When a cleaning robot runs into something, its bumper moves back 4 mm. On each side one part must push it forward again and tell a light switch about the hit.

Measured from the axis of the part's post, in mm; the left side mirrors the right.

- The chassis post is 4.2 in diameter, with 5.3 of height between its shelf and a screw's head. The head is 7 across; the shelf reaches 3.1 inboard and outboard of the axis.
- The bumper's inner face at rest is 10.2 ahead and 23.4 outboard. There it faces rearward, turned 31 degrees inboard.
- A spring hooks on 12 inboard and pulls rearward with 1.8 N, slightly more at full stroke.
- The switch's slot is 2.8 high, at mid-height of the post's space. It lies 23 to 29.5 inboard, with its beam 3.5 ahead. The beam must be broken early in the stroke and stay broken to its end.
- Many thousands of hits, no grease.
- 100,000 a year. One shape for both sides is worth having.

A rocking lever does both jobs. One arm, 23 mm long, ends in a 6 mm round tip that rolls and slides on the bumper. The opposite arm has the spring's eye at 12 mm and a flag beyond it. Acetal slides dry on post and bumper.

The bumper's face is slanted, so its push passes 14.8 mm from the post's axis, and the spring gives 1.8 x 12 / 14.8 = 1.5 N there. That bends the 3 x 3 mm arm with about 5 MPa.

The flag's edge starts 1.8 mm from the beam and breaks it after about 1.3 mm of bumper travel. Over the full stroke the flag swings about 5 mm, so I make it 6.7 mm wide, and it still covers the beam at the end. At 1.4 mm thick it passes the slot with 0.7 mm on each face.

The hub is 5.2 mm high in a space of 5.3. It bears on the shelf 3.1 mm to one side of the axis and on the screw's head 3.5 mm to the other, so 0.1 mm of play lets the lever tilt by 0.1 / 6.6, or 0.9 degrees. That moves the flag's end, 27 mm out, by about 0.4 mm, which keeps it clear. A hub 5 mm high would be too loose: its 0.3 mm of play would move the flag's end by about 1.2 mm, more than the 0.7 mm it has, so it could rub on the switch. Everything is symmetric about the middle plane: turned over, the same lever fits the other side, from one mould.

The model, in FreeCAD:

```python
"""Bumper lever. One end bears on the bumper, the other takes the spring and dips into the light switch. Symmetric about z = 0, so that it serves both sides.."""

import math
import FreeCAD as App
import Part
from FreeCAD import Vector

SIDES = -1, 1


def pair(x, y):
    return [(x, side * y) for side in SIDES]


def polar(radius, angle):
    return radius * math.cos(math.radians(angle)), radius * math.sin(math.radians(angle))


WALL = 2.2
LEAD_IN = 0.4
BOSS = 4.2
BODY_R = 145
BUMPER_Z = 22.2
LEVER_X, LEVER_Y, LEVER_Z, LEVER_TIP, LEVER_TIP_R, LEVER_EYE_D = -112, 50, 40, 31, 3, 1.3
BOARD_SCREWS = pair(-85, 38) + pair(-29, 46)


def disc(diameter, z, at=(0, 0)):
    """A cylinder from -z to z."""
    return Part.makeCylinder(diameter / 2, 2 * z, Vector(*at, -z))


def lead_in(diameter, mouth, size=LEAD_IN):
    """The chamfer at the mouth of a bore."""
    radius, depth = diameter / 2 + size, size + 0.1
    return Part.makeCone(radius, radius - depth, depth, Vector(0, 0, mouth), Vector(0, 0, -mouth))


def bumper_bore(z):
    """Radius of the bumper's inner face."""
    return BODY_R - WALL - (z - BUMPER_Z) * 0.01


def lever_tip():
    x, y = polar(bumper_bore(LEVER_Z + 4) - LEVER_TIP_R - 0.01, 180 - LEVER_TIP)
    return x - LEVER_X, y - LEVER_Y


tail = BOARD_SCREWS[1][1] - LEVER_Y
tip = lever_tip()

boss = disc(8.5, 2.6)  # with little play on the post, so that the flag can't tilt on to the switch

arm = Part.makeBox(math.hypot(*tip), 3, 3, Vector(0, -1.5, -1.5))
arm.rotate(Vector(0, 0, 0), Vector(0, 0, 1), math.degrees(math.atan2(tip[1], tip[0])))
tip_disc = disc(2 * LEVER_TIP_R, 1.5, tip)

r, end = 1.7, tail - 4
a, b, c, d = Vector(r, 0, -1.5), Vector(-r, 0, -1.5), Vector(-r, end, -1.5), Vector(r, end, -1.5)
outline = Part.Wire([
    Part.LineSegment(a, b).toShape(),
    Part.LineSegment(b, c).toShape(),
    Part.Arc(c, Vector(0, end - r, -1.5), d).toShape(),
    Part.LineSegment(d, a).toShape(),
])
spring_arm = Part.Face(outline).extrude(Vector(0, 0, 3))

# the flag covers the beam to the end of the stroke
corners = [(-1.7, tail - 3), (-1.7, -27), (5, -27), (5, tail - 8), (1.7, tail - 3)]
points = [Vector(x, y, -0.7) for x, y in corners]
flag = Part.Face(Part.makePolygon(points + points[:1])).extrude(Vector(0, 0, 1.4))
flag = flag.makeFillet(0.5, [e for e in flag.Edges if e.CenterOfMass.y < -26.9 and e.Length < 1.5])

lever = boss.multiFuse([arm, tip_disc, spring_arm, flag]).removeSplitter()

lever = lever.cut(disc(BOSS + 0.35, 3))
for face in (-2.6, 2.6):
    lever = lever.cut(lead_in(BOSS + 0.35, face))
lever = lever.cut(disc(LEVER_EYE_D, 2.5, (0, tail)))

result = lever.removeSplitter()
Part.show(result)
```
